A drone's camera gimbal is built from 15 mm square aluminium tube with 1 mm walls and 2 mm corner radii, and this part holds the tube against the flat face of a motor or a control box. The face has M3 threads at least 5.5 mm deep, 21 mm apart across the tube, and a second clamp may sit 21 mm further along. To balance the camera, the tube must slide lengthwise once the screws are slackened, then hold 28 N in any direction without its walls being crushed; 540 are wanted a year.

A bridge over the tube lets it slide and needs no holes in its walls. I mill it from flat bar in 6061-T6, 6 mm wide along the tube, with a channel 15.1 mm wide that has the tube's own corner radius.

The legs stop 0.4 mm short of the face, so the screws press on the tube and never just on the legs. At 0.4 N m each screw pulls about 670 N. With a friction of 0.2, two screws hold about 270 N against sliding.

The tube's side walls carry the squeeze, 3.5 mm inside the screws. The 5 mm roof therefore bends under 670 x 3.5 = 2,350 N mm, and 2,350 / (6 x 5² / 6) = 94 MPa is safe. The body is 28 mm wide, which leaves at least 1.2 mm of wall round each 3.4 mm screw hole. M3 x 25 screws pass the 20 mm height and reach 5 mm into the threads.

The model, in OpenSCAD:

```openscad
// Limb clamp. A bridge that draws a limb against the face at y = 0; slackened, it lets the limb slide.

$fn = 96;

BAR = 6;
M3_CLEAR = 3.4;
SPLIT = 0.4;
PILOT_PLAY = 0.05;
LIMB = 15;
LIMB_CORNER = 2;
LIMB_BOLTS = 21;
LIMB_CLAMP_H = 20;

eps = 0.01;

module rounded(size, r) {
    offset(r = r)
        translate([r, r])
            square([size.x - 2 * r, size.y - 2 * r]);
}

module outline() {
    width = LIMB_BOLTS + BAR + 1;
    slot = LIMB + 2 * PILOT_PLAY;

    difference() {
        translate([-width / 2, SPLIT])
            rounded([width, LIMB_CLAMP_H - SPLIT], 0.5);
        translate([-slot / 2, -LIMB])
            rounded([slot, 2 * LIMB], LIMB_CORNER);
    }
}

difference() {
    linear_extrude(BAR)
        outline();
    for (s = [1, -1])
        translate([s * LIMB_BOLTS / 2, SPLIT - eps, BAR / 2])
            rotate([-90, 0, 0])
                cylinder(h = LIMB_CLAMP_H - SPLIT + 2 * eps, d = M3_CLEAR);
}
```
